- Turns a front wheel's steel knuckle when the tie rod pushes or pulls. Left and right are mirrored.
- Datum: the kingpin axis. The knuckle has a 20 mm seat there, above a 24 mm shoulder.
- The tie rod's ball takes an M8 bolt 68 mm behind the datum. Its centre lies 10 mm below the shoulder's level.
- The rod lies nearly square to the lever while the wheel points straight ahead. At full lock it stands up to 44° off square on the inner wheel. On the outer wheel, at full lock and full bump, it stands 18° off square and rises 11° toward the lever. It carries up to 1 kN either way.
- At full lock and full bump, the nut of the upper ball joint comes down to the lever's level on the inboard side. Its nearest corner is then about 25 mm along the lever and 12 mm from its centre line.
- Two a year.

One flat outline can serve both wheels if it is simply turned over, so I keep the lever a plain 5 mm plate, laser cut and welded to the knuckle. The plate is S355, as the sums below ask.

The inboard edge decides the shape. It is drawn in to 9 mm from the centre line, which passes the ball joint's nut with about 3 mm to spare. The outboard edge stays at 15 mm near the knuckle to give back the width.

At the waist, 51 mm from the rod, the section is 24 x 5 mm. 1 kN × 51 mm on 480 mm³ makes 106 MPa. The rod also pulls 12.5 mm below the plate's middle, and this twist adds about 72 MPa of shear. Together they come to some 163 MPa, which even S235 would bear, with its yield of 235. That is with the rod square and level.

At full lock and full bump, the outer wheel's rod slants. Of its 1 kN, 0.932 kN bends the waist edgewise and makes 99 MPa. Another 0.196 kN acts up or down, 51 mm away, and 0.306 kN acts along the lever, 12.5 mm below its middle. These two bend the plate flatwise: 13.8 N m on 100 mm³ makes 138 MPa. With 3 MPa of direct load, the waist's corner sees about 240 MPa. S235 would miss by 5 MPa and have no reserve. S355 yields at 355 MPa, nearly 1.5 times what the corner sees, so the plate can stay 5 mm thick.

The holes are 20.3 mm for the seat and 8.4 mm for the bolt.

The part in build123d (millimetres):

```python
"""Steering lever. Its inboard edge, toward +y, is waisted: at full lock and full bump it passes the upper ball joint's nut."""

import math
from build123d import *

KNUCKLE_SEAT = 20
LEVER_L = 68
LEVER_T = 5  # S355 plate: S235 would yield at the waist
CUT = Mode.SUBTRACT


def sin(a):
    return math.sin(math.radians(a))


def tan(a):
    return math.tan(math.radians(a))


def rounded_edges(corners, closed=True):
    """Lines and arcs through corners (x, y) or (x, y, radius)."""
    ends = []
    for k, corner in enumerate(corners):
        p = Vector(corner[:2])
        if len(corner) < 3 or not corner[2]:
            ends.append((p, None, p))
            continue
        a, b = ((Vector(corners[j % len(corners)][:2]) - p).normalized() for j in (k - 1, k + 1))
        half = a.get_angle(b) / 2
        ends.append((p + a * (corner[2] / tan(half)), p + (a + b).normalized() * (corner[2] / sin(half) - corner[2]), p + b * (corner[2] / tan(half))))
    edges = []
    for k, (start, middle, end) in enumerate(ends):
        if middle is not None:
            edges.append(Edge.make_three_point_arc(start, middle, end))
        following = ends[(k + 1) % len(ends)][0]
        if (closed or k < len(ends) - 1) and (following - end).length > 1e-6:
            edges.append(Edge.make_line(end, following))
    return edges


def outline(*corners):
    """A face within corners (x, y) or (x, y, radius)."""
    area = sum(a[0] * b[1] - a[1] * b[0] for a, b in zip(corners, corners[1:] + corners[:1]))
    return Face(Wire(rounded_edges(corners if area > 0 else corners[::-1])))


def holes(d, places):
    """Round holes in the sketch at hand."""
    with Locations(*places):
        Circle(d / 2, mode=CUT)


with BuildPart() as lever:
    with BuildSketch():
        add(outline((LEVER_L + 11, 10, 9), (17, 9, 15), (4, 15, 12), (-15, 15, 14), (-15, -15, 14), (30, -15, 40), (LEVER_L + 11, -10, 9)))
        holes(KNUCKLE_SEAT + 0.3, [(0, 0)])
        holes(8.4, [(LEVER_L, 0)])
    extrude(amount=LEVER_T)

result = lever.part
```
